This is the moving member of a linear slide, 1,080 mm long and no more than 80 mm square. Datum is its centre: x across, y along, z up.

- Rails 20 mm wide seat at x = ±36, z = 0. Their M5 screws, every 60 mm, go into steel strips 12 × 6 mm held behind the seats.
- A rack sits at z = 39 with its back at x = 30. It has eight M6 screws at x = 22, 125 mm apart from y = −427.5, and a 6 mm pin at y = 478.3. Its back sets it across.
- Each end takes a plate: M8 at (±31, ±32), 6 mm pins at (16, 33) and (−16, −33).

The worst load is 400 N across the tool end, 854 mm beyond the nearest guide block. The rack takes up to 4.05 kN lengthwise. Keep it under 7 kg. 300 a year.

At 300 a year, or 324 m of profile, an extrusion die pays. The 6063-T6 section brings features that would otherwise be cut along the whole length: 4 mm walls, four 6.8 mm ports ready for M8 taps, and a T-slot behind each rail. The slot is 12.6 × 7 mm, with a 3.5 mm lip for the steel strip to pull against.

Under the rack the wall thickens to a 14 mm pad, which leaves 13 mm of M6 thread below the seat. The section repeats when turned half round.

An extruded face isn't true enough for guides, so the rail seats are milled 4 mm deep and the rack seat 1 mm. The rack seat's edge is the shoulder at x = 30. The rack's pin hole is a slot across the beam, so it doesn't fight that shoulder.

Taken as a plain 4 mm tube, the beam sees 12 MPa and sags about 1 mm at the tool.

The model, in build123d:

```python
"""Beam."""

import math
from build123d import *

TAP_DRILL = {5: 4.2, 6: 5.0, 8: 6.8}
MOUTH = 0.3  # chamfer at a hole's mouth
DOWEL_D, DOWEL_L, DOWEL_IN = 6, 16, 10  # the longer end is pressed in
DOWEL_HOLE = DOWEL_L - DOWEL_IN + 1
PIN_PRESS = 0.02
PIN_PLAY = 0.02  # where a pin slips in
DOWEL_SEAT, DOWEL_SLIP = DOWEL_D - PIN_PRESS, DOWEL_D + PIN_PLAY
M8_THREAD = 21
BEAM, BEAM_L, BEAM_R = 80, 1080, 2
WALL, WALL_R = 4, 1.5
PORT_X, PORT_Z, PORT_SLIT = 31, 32, 3.2  # screw ports
PORTS = [(i * PORT_X, k * PORT_Z) for i in (-1, 1) for k in (-1, 1)]
PAD_T, PAD_W, BOSS_W = 14, 30, 16  # under the rack and round the ports
BEAM_DOWELS = [(16, 33), (-16, -33)]
SLOT_MOUTH, SLOT_LIP, SLOT_W, SLOT_H = 6.4, 3.5, 12.6, 7  # T-slot behind each rail
RAIL_SEAT, SEAT_PLAY = 4, 0.1
RAIL_X = BEAM / 2 - RAIL_SEAT
RACK_SEAT, RACK_SEAT_W, RACK_BACK_X = 1, 26, 30
RAIL_W = 20
RACK_L = 1000
RACK_SHIFT = 10
RACK_HOLE_BACK = 8
RACK_HOLE_PITCH = 125
RACK_HOLES = 8
RACK_DOWEL_END = 31.7
RACK_SCREW_YS = [(k - (RACK_HOLES - 1) / 2) * RACK_HOLE_PITCH for k in range(RACK_HOLES)]
RACK_DOWEL_YS = [end * (RACK_L / 2 - RACK_DOWEL_END) for end in (-1, 1)]
RACK_DOWEL_SLOT = 1  # one dowel, in a slot across the beam: it sets the rack lengthwise and the shoulder sets it across
RACK_HOLE_X = RACK_BACK_X - RACK_HOLE_BACK


def at(origin, normal):
    """A place whose z points along normal: a hole there goes in against it."""
    return Plane(origin=origin, z_dir=normal).location


def up(points, z):
    return [at((x, y, z), (0, 0, 1)) for x, y in points]


def chamfered_hole(places, d, depth):
    with Locations(*places):
        CounterSinkHole(d / 2, d / 2 + MOUTH, depth, 90)


def beam_section():
    """The extruded section, across x and up z; it is the same turned half round."""
    slot_x = RAIL_X - SLOT_LIP - SLOT_H
    with BuildSketch() as hollow:
        Rectangle(BEAM - 2 * WALL, BEAM - 2 * WALL)
        with PolarLocations(0, 2):
            with Locations((BEAM / 2, BEAM / 2)):
                Rectangle(PAD_W, PAD_T, align=(Align.MAX, Align.MAX), mode=Mode.SUBTRACT)
            with Locations((-BEAM / 2, BEAM / 2)):
                Rectangle(BOSS_W, PAD_T, align=(Align.MIN, Align.MAX), mode=Mode.SUBTRACT)
            with Locations((slot_x - WALL, 0)):
                Rectangle(BEAM / 2, SLOT_W + 2 * WALL, align=(Align.MIN, Align.CENTER), mode=Mode.SUBTRACT)
            with Locations((RAIL_X - WALL, 0)):
                Rectangle(BEAM / 2, RAIL_W + 2 * WALL, align=(Align.MIN, Align.CENTER), mode=Mode.SUBTRACT)
        fillet(hollow.vertices(), WALL_R)
    with BuildSketch() as section:
        RectangleRounded(BEAM, BEAM, BEAM_R)
        add(hollow.sketch, mode=Mode.SUBTRACT)
        with Locations(PORTS):
            Circle(TAP_DRILL[8] / 2, mode=Mode.SUBTRACT)
        with Locations([(x, math.copysign(BEAM / 2 - PAD_T, z)) for x, z in PORTS]):
            Rectangle(PORT_SLIT, 2 * WALL, mode=Mode.SUBTRACT)
        with PolarLocations(slot_x, 2):
            Rectangle(SLOT_H, SLOT_W, align=(Align.MIN, Align.CENTER), mode=Mode.SUBTRACT)
            Rectangle(BEAM / 2, SLOT_MOUTH, align=(Align.MIN, Align.CENTER), mode=Mode.SUBTRACT)
    return section.sketch


seat_z = BEAM / 2 - RACK_SEAT
with BuildPart() as beam:
    extrude(Plane.XZ * beam_section(), BEAM_L / 2, both=True)
    with Locations((BEAM / 2, 0, 0), (-BEAM / 2, 0, 0)):
        Box(2 * RAIL_SEAT, BEAM_L, RAIL_W + SEAT_PLAY, mode=Mode.SUBTRACT)
    with Locations((RACK_BACK_X - RACK_SEAT_W / 2, 0, BEAM / 2)):
        Box(RACK_SEAT_W, BEAM_L, 2 * RACK_SEAT, mode=Mode.SUBTRACT)
    chamfered_hole(up([(RACK_HOLE_X, RACK_SHIFT + y) for y in RACK_SCREW_YS], seat_z), 6, PAD_T)
    with BuildSketch(Plane.XY.offset(seat_z)):
        with Locations((RACK_HOLE_X, RACK_SHIFT + RACK_DOWEL_YS[1])):
            SlotCenterToCenter(RACK_DOWEL_SLOT, DOWEL_SLIP)
    extrude(amount=-DOWEL_HOLE, mode=Mode.SUBTRACT)
    for end in (-1, 1):
        chamfered_hole([at((x, end * BEAM_L / 2, z), (0, end, 0)) for x, z in PORTS], 8, M8_THREAD)
        chamfered_hole([at((x, end * BEAM_L / 2, z), (0, end, 0)) for x, z in BEAM_DOWELS], DOWEL_SEAT, DOWEL_IN)

result = beam.part
```
